The glider's pod is open on top so that its electronics can be reached, and this cover closes it. Three a year. x runs forward, with the nose tip at 1,448, y to the left from the middle plane, and z up from the nose tip.

The opening begins at a hatch, at x = 232 on the crown, and runs to 1,302. Its edge is at z = 162 at x = 330, 104 at 610, 88 at 800 and 80 at 1,200. The cover continues the pod's outline, whose crown falls from z = 234 at x = 350 to 157 at 1,060. The pod's shells are 2 mm ASA. Frames at x = 330, 610, 900 and 1,186 offer a fixing point on each side, 9 mm above the edge.

It also carries:
- a 19 mm push button, right side, x = 972, z = 123;
- an air-speed mast with a 7.8 mm spigot, x = 392, y = −28;
- a charging opening, 124 × 28 mm, right side, middle at x = 1,056, z = 113, tilted 3° down in front. A flush lid closes it, in a frame bonded inside the cover.

Suction reaches 1 kPa, in sun and rain.

The cover is large, light and seldom made, and it has to fit a shell that grows in the sun. I make it from the same 2 mm ASA as the pod. Over the 856 mm between the end fixings, 25 K moves the sheet by 1.7 mm. A material that stayed put would tear at its screws.

It is formed in a hollow tool, so the outside is true. The sheet starts at 3 mm: forming stretches about 0.2 m² of it to 0.3 m², which leaves 2 mm on average and less at the crown. The opening's edge lies above the pod's widest line, so the cover widens all the way down and releases. A router trims the edge, 0.4 mm inside the opening, and cuts the charging opening and the holes. The edge has no lip, so the open 0.4 mm gap would let rain in to the electronics. I close it all round with soft white weatherproof tape, 19 mm wide. 5 mm of it lie on the cover, short of the screw heads, which begin about 6 mm above the opening's edge; the rest lies beyond the gap. That takes about 2.4 m, and a fresh length each time the cover has been off.

Eight M3 screws in 3.4 mm holes hold it. One kilopascal over about 0.2 m² lifts with 200 N, or 25 N a screw. The button gets a 19.2 mm hole and the mast an 8 mm one, each drilled square to the surface.

CAD program (build123d, mm):

```python
"""Canopy."""

import math
from bisect import bisect
from functools import cache
from build123d import *

DOOR_GAP = 0.4  # round hatches and covers; tape closes it against rain
ROWS = [(-2046, 9, 26, 50, 0), (-2000, 22, 6, 56, 0), (-1920, 31, -4, 60, 0), (-1810, 34, -6, 62, 0), (-1480, 39, -9, 69, 0),
        (-1260, 45, -11, 78, 0), (-1040, 53, -12, 93, 0), (-820, 62, -13, 112, 0.03), (-570, 78, -18, 135, 0.2),
        (-360, 94, -22, 157, 0.34), (-180, 106, -26, 177, 0.3), (-70, 111, -28, 190, 0.25), (-20, 112, -29, 202, 0.23),
        (25, 113, -30, 217, 0.22), (80, 114, -31, 226, 0.2), (200, 116, -34, 231, 0.14), (350, 118, -38, 234, 0.08),
        (500, 118, -45, 231, 0.04), (650, 116, -51, 222, 0), (850, 108, -57, 196, 0), (1060, 94, -58, 157, 0),
        (1220, 75, -52, 114, 0), (1320, 58, -43, 80, 0), (1390, 41, -31, 51, 0), (1422, 29, -23, 35, 0),
        (1440, 17, -14, 20, 0), (1448, 8, -6, 10, 0)]
WALL, COVER_STEP = 2, 15  # the wall, and the step between the cover's sections
CANOPY_SILL = [(224, 250), (238, 220), (258, 197), (284, 180), (330, 162), (410, 139), (506, 119), (610, 104), (800, 88), (900, 84),
               (1070, 81), (1200, 80), (1265, 80), (1300, 85), (1318, 104)]
POD_FRAMES = (330, 610, 900, 1186)
SCREW_RISE = 9
WINDOW, WINDOW_AT, WINDOW_TILT = (124, 28), (1056, 113), -3
BUTTON_AT, BUTTON_D = (972, 123), 19
MAST_X = 392
MAST_Y = -28


def between(a, b, count):
    return [a + (b - a) * k / count for k in range(count + 1)]


def body_row(x):
    """Half width, keel, crown and droop of the fuselage at x, on a smooth curve through ROWS."""
    def slope(j, i):
        p, q, r = ROWS[max(j - 1, 0)], ROWS[j], ROWS[min(j + 1, len(ROWS) - 1)]
        if p is q or q is r:
            return (r[i] - p[i]) / (r[0] - p[0])
        return ((q[i] - p[i]) / (q[0] - p[0]) * (r[0] - q[0]) + (r[i] - q[i]) / (r[0] - q[0]) * (q[0] - p[0])) / (r[0] - p[0])

    k = min(max(bisect([r[0] for r in ROWS], x) - 1, 0), len(ROWS) - 2)
    a, b = ROWS[k], ROWS[k + 1]
    h = b[0] - a[0]
    t = (x - a[0]) / h
    return [(1 + 2 * t) * (1 - t) ** 2 * a[i] + t * (1 - t) ** 2 * h * slope(k, i) + t * t * (3 - 2 * t) * b[i] + t * t * (t - 1) * h * slope(k + 1, i) for i in range(1, 5)]


def body_curve(x, s):
    """The fuselage: s is 0 at the crown, 1 at the keel, and negative on the right side."""
    half, keel, crown, droop = body_row(x)
    c = math.cos(math.pi * s)
    return x, (keel + crown) / 2 + (crown - keel) / 2 * c, half * math.sin(math.pi * s) * (1 - droop * c)


def lean(curve, t, s):
    """The outward normal within the section, and how fast the surface moves that way along the body."""
    (_, a0, b0), (_, a1, b1) = curve(t, s - 1e-4), curve(t, s + 1e-4)
    run = math.hypot(a1 - a0, b1 - b0)
    na, nb = (b1 - b0) / run, (a0 - a1) / run
    (y0, a0, b0), (y1, a1, b1) = curve(t - 0.01, s), curve(t + 0.01, s)
    return na, nb, ((a1 - a0) * na + (b1 - b0) * nb) / (y1 - y0)


def inset(curve, t, s, depth, rounded=False):
    """A point that lies depth under the surface. rounded is for closed tips, and is not used here."""
    y, a, b = curve(t, s)
    na, nb, slope = lean(curve, t, s)
    rim = lean(curve, t, 0)[2] if rounded else 0
    shift = depth * rim / math.hypot(1, rim)
    inward = depth * math.hypot(1, slope) - shift * slope
    return y + shift, a - inward * na, b - inward * nb


def on_body(x, a, b):
    return Vector(x, b, a)


def spline(points):
    points = list(points)
    return Edge.make_spline(points, parameters=list(range(len(points))))


def hull(curve, place, stations, s0, s1, depth=0, rounded=False):
    """The solid under the surface from s0 to s1, closed by a flat."""
    sections = [[place(*inset(curve, t, s, depth, rounded)) for s in between(s0, s1, max(8, round(20 * abs(s1 - s0))))] for t in stations]
    return Solid.make_loft([Wire([spline(points), Edge.make_line(points[-1], points[0])]) for points in sections])


def body_stations(x0, x1, step=30):
    return between(x0, x1, max(4, round((x1 - x0) / step)))


def body_arch(x0, x1, s0, s1, depth=0, step=30):
    return hull(body_curve, on_body, body_stations(x0, x1, step), s0, s1, depth)


def solve(value, low, high):
    """Where value changes its sign between low and high."""
    rising = value(high) > value(low)
    for _ in range(40):
        middle = (low + high) / 2
        low, high = (middle, high) if (value(middle) < 0) == rising else (low, middle)
    return middle


def body_plane(x, s):
    """The plane that touches the fuselage; its z points outward."""
    at = lambda dx, ds: on_body(*body_curve(x + dx, s + ds))
    along = at(0.5, 0) - at(-0.5, 0)
    return Plane(at(0, 0), x_dir=along, z_dir=along.cross(at(0, 1e-3) - at(0, -1e-3)))


def body_s(x, z):
    return solve(lambda s: body_curve(x, s)[1] - z, 0, 1)


def upright(face):
    return face if face.normal_at().Z > 0 else -face


def sill_face(points, gap=0):
    """The side view of an opening, drawn in x and z, smaller by gap."""
    steps = [(points[min(k + 1, len(points) - 1)], points[max(k - 1, 0)]) for k in range(len(points))]
    ways = [Vector(a[0] - b[0], a[1] - b[1]).normalized() for a, b in steps]
    sill = [Vector(x - gap * w.Y, z + gap * w.X) for (x, z), w in zip(points, ways)]
    corners = [sill[-1], Vector(sill[-1].X, 300), Vector(sill[0].X, 300), sill[0]]
    return upright(Face(Wire([Edge.make_spline(sill), *(Edge.make_line(a, b) for a, b in zip(corners, corners[1:]))])))


def sill_z(x):
    edge = Edge.make_spline([Vector(*p) for p in CANOPY_SILL])
    return (edge @ solve(lambda u: (edge @ u).X - x, 0, 1)).Y


def canopy_screws(x):
    s = body_s(x, sill_z(x) + SCREW_RISE)
    return [Location(body_plane(x, hand * s)) for hand in (1, -1)]


def crown_shell(x0, x1):
    with BuildPart() as shell:
        add(body_arch(x0, x1, -0.56, 0.56, 0, COVER_STEP))
        add(body_arch(x0 - 2, x1 + 2, -0.6, 0.6, WALL, COVER_STEP), mode=Mode.SUBTRACT)
    return shell.part


def window_face(grow):
    with BuildSketch() as window:
        with Locations(WINDOW_AT):
            RectangleRounded(WINDOW[0] + 2 * grow, WINDOW[1] + 2 * grow, 9 + grow, rotation=WINDOW_TILT)
    return window.sketch


def button_at():
    return Location(body_plane(BUTTON_AT[0], -body_s(*BUTTON_AT)))


def mast_at():
    return Location(body_plane(MAST_X, solve(lambda s: body_curve(MAST_X, s)[2] - MAST_Y, -0.4, 0)))


def canopy_holes():
    return [*[(at, 3.4) for x in POD_FRAMES for at in canopy_screws(x)], (button_at(), BUTTON_D + 0.2), (mast_at(), 8)]


@cache
def make_canopy():
    with BuildPart() as canopy:
        add(crown_shell(CANOPY_SILL[0][0] - 10, CANOPY_SILL[-1][0] + 10))
        with BuildSketch(Plane.XZ):
            add(sill_face(CANOPY_SILL, DOOR_GAP))
        extrude(amount=200, both=True, mode=Mode.INTERSECT)
        with BuildSketch(Plane.XZ):
            add(window_face(0))
        extrude(amount=200, mode=Mode.SUBTRACT)
        for at, d in canopy_holes():
            with Locations(at):
                Cylinder(d / 2, 12, mode=Mode.SUBTRACT)
    return canopy.part


result = make_canopy()
```
